The fixed part of a drone's outrunner motor: it holds the windings and the shaft's bearings. Heights are from the mounting face.
- Mount: floor 3 mm thick with a 24 mm bore, four M4 x 10 screws from below on a 32 mm circle. Its slots, 7 mm wide and 59° long over their round ends at radius 26.5, lie at the wires and 80° to either side; opposite the wires it is closed.
- Stator: 24 mm bore, 10 mm stack starting at 11 mm. Its coils hang down to 8 mm, outside radius 20.
- Two bearings 10 x 19 x 5 mm, lower faces at 4 and 17 mm. A sleeve 12.8 mm across runs between their inner rings.
- A wave spring, 1.6 mm high when pressed, loads the upper outer ring.
- The rotating can is 68 mm inside and starts at 9 mm.
- Three 3 mm wires pass down at radius 26.5, 15° apart. The windings need air.
- Thrust up to 69 N, either way up; warm running.
- Yearly need: 1,200.

Everything that has to run true here is round and on one axis, so the part is turned from 6061. The slots and screw holes are milled afterwards.

The lower bearing is pressed in from below against a shoulder, with 0.01 mm of interference. The base outgrows the steel ring by as much when both are about 45 °C warmer, so the press alone won't hold in warm running. With the motor upside down, thrust pushes the rotor toward the mount: the spring takes 53 N of the 69 N, and the other 16 N pull the lower ring off its shoulder. That ring is therefore also set with retaining compound; over its 300 mm² the 16 N are only 0.05 N/mm². The upper one must be free to follow its spring, so its seat is 0.02 mm larger than the ring. The 17 mm bore between them leaves a 1 mm ledge for ring and spring and clears the sleeve.

Outside, a 26 mm collar sets the stator at 11 mm, and above it the tube is turned to 23.96 mm to enter the stator's bore. The wall round the upper bearing is then about 2.5 mm.

The foot is a 66 mm flange, only 2 mm thick. Round the screws it rises to 7 mm, all the thread that an M4 × 10 can use through the floor, and stays 1 mm below the coils. Of its four curved slots, one takes the wires, and the two beside it overlap the mount's and let air through. The fourth lies on the mount's closed side and passes none; air also enters through the 7 mm between flange and can.

CAD program (build123d, mm):

```python
"""Motor base."""

import math
from build123d import *

LEAD_IN = 0.5
MOTOR_PCD, PILOT_D, PILOT_H, SEAT_PLAY = 32, 24, 1.5, 0.04
BASE_D, BASE_T, BASE_HUB_D, BASE_HUB_H, COLLAR_D, BASE_H = 66, 2, 42, 7, 26, 22
VENT_R = 26.5
VENT_W = 7
VENT_SPAN = 44
BEARING_D = 19
BEARING_W = 5
SHOULDER_D = 17
BEARING_Z, BEARING_PRESS, BEARING_SLIP = [4, BASE_H - BEARING_W], 0.01, 0.02  # the lower outer ring is pressed in with retaining compound, and the upper one floats
PRELOAD_H = 1.6  # the wave spring under the floating ring; it presses with 53 N
SPACER_Z = BEARING_Z[0] + BEARING_W
STATOR_BORE = 24
STATOR_Z = 11


def turned(point, angle):
    """A point of the plane, turned about the origin."""
    c, s = math.cos(math.radians(angle)), math.sin(math.radians(angle))
    return (point[0] * c - point[1] * s, point[0] * s + point[1] * c)


def bolt_circle(diameter):
    return [turned((diameter / 2, 0), 45 + 90 * k) for k in range(4)]


def outline(points):
    """A closed outline through (x, y) or (x, y, corner radius)."""
    with BuildSketch() as sketch:
        with BuildLine():
            Polyline([p[:2] for p in points], close=True)
        make_face()
        for x, y, radius in (p for p in points if len(p) == 3):
            fillet(sketch.vertices().sort_by_distance((x, y, 0))[0], radius)
    face = sketch.face()
    return face if face.normal_at().Z > 0 else -face


def vent(angle):
    """One of the curved slots under the windings; the phase wires pass through the one on x."""
    with BuildSketch() as slot:
        with BuildLine():
            path = CenterArc((0, 0), VENT_R, angle - VENT_SPAN / 2, VENT_SPAN)
        SlotArc(path, VENT_W)
    return slot.face()


BASE_VENTS = (0, 90, 180, 270)


def base_outside():
    """(radius, z) from the pilot up to the stator's seat."""
    pilot, seat = (PILOT_D - SEAT_PLAY) / 2, (STATOR_BORE - SEAT_PLAY) / 2
    return [(pilot - LEAD_IN, -PILOT_H), (pilot, LEAD_IN - PILOT_H), (pilot, 0), (BASE_D / 2, 0), (BASE_D / 2, BASE_T), (BASE_HUB_D / 2, BASE_T), (BASE_HUB_D / 2, BASE_HUB_H),
            (COLLAR_D / 2, BASE_HUB_H), (COLLAR_D / 2, STATOR_Z), (seat, STATOR_Z), (seat, BASE_H - LEAD_IN), (seat - LEAD_IN, BASE_H)]


def base_inside():
    """(radius, z) from the top down: two seats for bearing 6800, and the shoulder between them."""
    slip, press, shoulder, spring = (BEARING_D + BEARING_SLIP) / 2, (BEARING_D - BEARING_PRESS) / 2, SHOULDER_D / 2, BEARING_Z[1] - PRELOAD_H
    return [(slip + 0.3, BASE_H), (slip, BASE_H - 0.3), (slip, spring), (shoulder, spring), (shoulder, SPACER_Z), (press, SPACER_Z), (press, LEAD_IN - PILOT_H), (press + LEAD_IN, -PILOT_H)]


with BuildPart() as base:
    revolve(Plane.XZ * outline(base_outside() + base_inside()))
    with BuildSketch():
        add([vent(a) for a in BASE_VENTS])
        with Locations(bolt_circle(MOTOR_PCD)):
            Circle(4 / 2)
    extrude(amount=BASE_HUB_H, mode=Mode.SUBTRACT)

result = base.part
```
